A robot is steered by two finger pockets, one in each side of its plastic spine. The spine can't bear the pull, so we need a cross-member that takes it to the metal channel inside. Two are used, one 60 above and one 60 below the pockets' middle.

Take the middle of the channel's front face as datum. The channel is 100 wide and has M4 nuts 32 to each side. The flat back of each pocket's floor is centred 81.8 to the side and 16.4 ahead. The floor is 2 thick, and the pocket outside it is 12 deep. It isn't quite parallel to the robot's centre plane: its outward normal points 10 degrees to the rear. An M4 screw comes through it from inside the pocket, and nobody can reach behind with a spanner.

A user pulls with 100 N, fore or aft, and may well hang on one end of a pocket, so one member must survive all of it. 600 a year.

A strip with both ends turned forward reaches both pockets in one piece: 5052-H32, 3 thick and 30 wide, laser-cut and bent. Each end is bent by 80 degrees, not 90, so that it lies flat on the leaning back of the pocket's floor and the screw doesn't twist it.

The worst section is at the channel's screws. The fingers pull at the middle of the pocket's depth, 8 outside the back of its floor. With 100 N at 89.7 and the screw at 32, the moment is 5.8 N m. Across a 4.5 hole the strip has 38 mm³ of section modulus left, so the stress is about 150 MPa, below this alloy's yield of about 190. With the pull shared by two bars it is half that.

Each end has a 5.4 hole for a pressed-in M4 nut, so the pocket's screw needs no spanner behind. The metal runs 8 past the nut's centre. The bends have an inside radius of 3, equal to the sheet.

CAD program (FreeCAD, mm):

```python
"""Grip bar. Lies across the channel's front face, which is y = 0 here; +y points forward, and z = 0 is the bar's middle height.

The constants of place count from the robot's middle at floor level instead, with the front toward -y.
"""

import math
import FreeCAD as App
import Part
from FreeCAD import Vector

CLEAR = {3: 3.4, 4: 4.5, 5: 5.5, 6: 6.6}


def polar(azimuth, r):
    return Vector(r * math.sin(math.radians(azimuth)), -r * math.cos(math.radians(azimuth)), 0)


LINER = [(470, 112), (495, 108), (545, 96), (650, 89), (760, 88), (1060, 88), (1160, 92), (1237, 103), (1297, 123), (1345, 149), (1368, 155), (1430, 155)]
LINER_BACK = -143
LINER_DRAFT = 10
GRIP_Z = 884
GRIP_Y = -186
GRIP_DEPTH = 12
GRIP_FLOOR = 2
GRIP_BAR = (30, 3)
GRIP_BAR_SCREWS = (-32, 32)
FRAME_Y = -172
CLINCH_HOLE = 5.4


def faired(rows, at):
    """The row at that height, on curves that pass through all rows and never overshoot them."""
    rates = [[(v - u) / (b[0] - a[0]) for u, v in zip(a[1:], b[1:])] for a, b in zip(rows, rows[1:])]
    slopes = [rates[0], *([2 * p * q / (p + q) if p * q > 0 else 0 for p, q in zip(a, b)] for a, b in zip(rates, rates[1:])), rates[-1]]
    k = min(max(sum(row[0] <= at for row in rows) - 1, 0), len(rows) - 2)
    h = rows[k + 1][0] - rows[k][0]
    t = (at - rows[k][0]) / h
    return [(1 + 2 * t) * (1 - t) ** 2 * a + t * (1 - t) ** 2 * h * p + t * t * (3 - 2 * t) * b + t * t * (t - 1) * h * q
            for a, b, p, q in zip(rows[k][1:], rows[k + 1][1:], slopes[k], slopes[k + 1])]


def bent_strip(start, legs, t):
    """The section of a strip that is symmetric about y. Its right half sets out along +x from (0, start), with the metal on its left.
    A leg is a length, or (angle, inside radius), turning left if positive."""
    rows = []
    for face in (0, t):
        at, way, edges = Vector(0, start + face, 0), Vector(1, 0, 0), []
        for leg in legs:
            if isinstance(leg, tuple):
                angle, r = leg
                centre = at + Vector(-way.y, way.x, 0) * (r + t - face if angle > 0 else -r - face)
                edges.append([centre + App.Rotation(Vector(0, 0, 1), angle * share).multVec(at - centre) for share in (0, 0.5, 1)])
                way = App.Rotation(Vector(0, 0, 1), angle).multVec(way)
            else:
                edges.append([at, at + way * leg])
            at = edges[-1][-1]
        rows.append(edges)
    right = [*rows[0], [rows[0][-1][-1], rows[1][-1][-1]], *(points[::-1] for points in reversed(rows[1]))]
    left = [[Vector(-p.x, p.y, 0) for p in reversed(points)] for points in reversed(right)]
    outline = [(Part.Arc(*points) if len(points) == 3 else Part.LineSegment(*points)).toShape() for points in right + left]
    return Part.Face(Part.Wire(outline))


def liner_side(z, wall, y):
    """Half the width of the spine's back at that height and depth, less a wall."""
    slope = (faired(LINER, z + 1)[0] - faired(LINER, z - 1)[0]) / 2
    draft = math.radians(LINER_DRAFT)
    return faired(LINER, z)[0] + (LINER_BACK - y) * math.tan(draft) - wall * math.hypot(1 / math.cos(draft), slope)


GRIP_AT = Vector(liner_side(GRIP_Z, 0, GRIP_Y), GRIP_Y, GRIP_Z)
GRIP_BACK = GRIP_AT - polar(90 + LINER_DRAFT, GRIP_DEPTH + GRIP_FLOOR)
GRIP_BAR_TURN = 90 - LINER_DRAFT
GRIP_BAR_RISE = (FRAME_Y - GRIP_BACK.y) / math.sin(math.radians(GRIP_BAR_TURN))
GRIP_BAR_SETBACK = 2 * GRIP_BAR[1] * math.tan(math.radians(GRIP_BAR_TURN / 2))
GRIP_BAR_END = 8  # beyond the nut
GRIP_BAR_LEGS = [GRIP_BACK.x - GRIP_BAR_RISE * math.cos(math.radians(GRIP_BAR_TURN)) - GRIP_BAR_SETBACK, (GRIP_BAR_TURN, GRIP_BAR[1]), GRIP_BAR_RISE - GRIP_BAR_SETBACK + GRIP_BAR_END]

width, t = GRIP_BAR
nut_at = Vector(GRIP_BACK.x, FRAME_Y - GRIP_BACK.y, 0)
nut = Part.makeCylinder(CLINCH_HOLE / 2, t + 2, nut_at + polar(GRIP_BAR_TURN, 1), polar(GRIP_BAR_TURN, -1))
screws = [Part.makeCylinder(CLEAR[4] / 2, t + 2, Vector(x, -1, 0), Vector(0, 1, 0)) for x in GRIP_BAR_SCREWS]

part = bent_strip(0, GRIP_BAR_LEGS, t).translated(Vector(0, 0, -width / 2)).extrude(Vector(0, 0, width)).removeSplitter()
for hole in [nut, nut.mirror(Vector(0, 0, 0), Vector(1, 0, 0)), *screws]:
    part = part.cut(hole)

result = part
Part.show(result)
```
